Four push keys and a number display sit under the top of an outdoor machine. Design the cover that keeps rain and hose jets out while a finger can still work the keys.

It lies in a recess 50.6 x 82.6 mm, 0.6 deep, with corners of 6.3. From the recess's centre, the keys are reached through four 14 mm holes at x 15, y ±8.5 and ±25.5. Their stems end 0.1 to 0.2 mm below the recess's floor. The display shows through a clear pane, 24.6 x 56, flush with the floor and centred at x -7; its lit block is 19 x 50.4 and must stay readable.

A key should need no more than about 5 N. Expect sun, wet fingers and grass dust. 30,000 a year.

One flexible sheet over all four holes has no gap to seal round each key. I use self-adhesive polyester film, die cut, 0.125 mm thick, in a UV-stabilised grade: plain polyester turns brittle in the sun and would crack over the keys. Over a 14 mm hole it gives under a fingertip and closes the small gap to the stem. I estimate 3.5 N a key, to be tested.

The outline is 50 x 82 mm with 6 mm corners, which leaves 0.3 mm all round in the recess. Beyond the holes 3 mm of film remains to stick down at the edge, and there are 3 mm between neighbouring holes, so each key has its own closed border of adhesive.

A window of 19.6 x 51 mm leaves the display clear. The film overlaps the pane by 2.5 mm on every side and sticks to it, which bridges the joint between pane and housing.

CAD program (CadQuery, mm):

```python
"""Key foil. The recess's centre is at x -78, y 0; the underside, which sticks to the recess's floor, is at z 0."""

import cadquery as cq

KEY_FOIL_X = (-103, -53)
KEY_FOIL_HALF = 41
KEY_FILM = 0.125
DISPLAY_X, DISPLAY = -85, (19.6, 51, 8)  # for a 0.56 inch four-digit LED block


def oblong(x0, x1, half, radius):
    """A piece of film with rounded corners."""
    return (
        cq.Workplane("XY", origin=((x0 + x1) / 2, 0, 0))
        .rect(x1 - x0, 2 * half)
        .extrude(KEY_FILM)
        .edges("|Z")
        .fillet(radius)
    )


display_outline = oblong(DISPLAY_X - DISPLAY[0] / 2, DISPLAY_X + DISPLAY[0] / 2, DISPLAY[1] / 2, 1)

foil = oblong(*KEY_FOIL_X, KEY_FOIL_HALF, 6).cut(display_outline)

result = foil
```
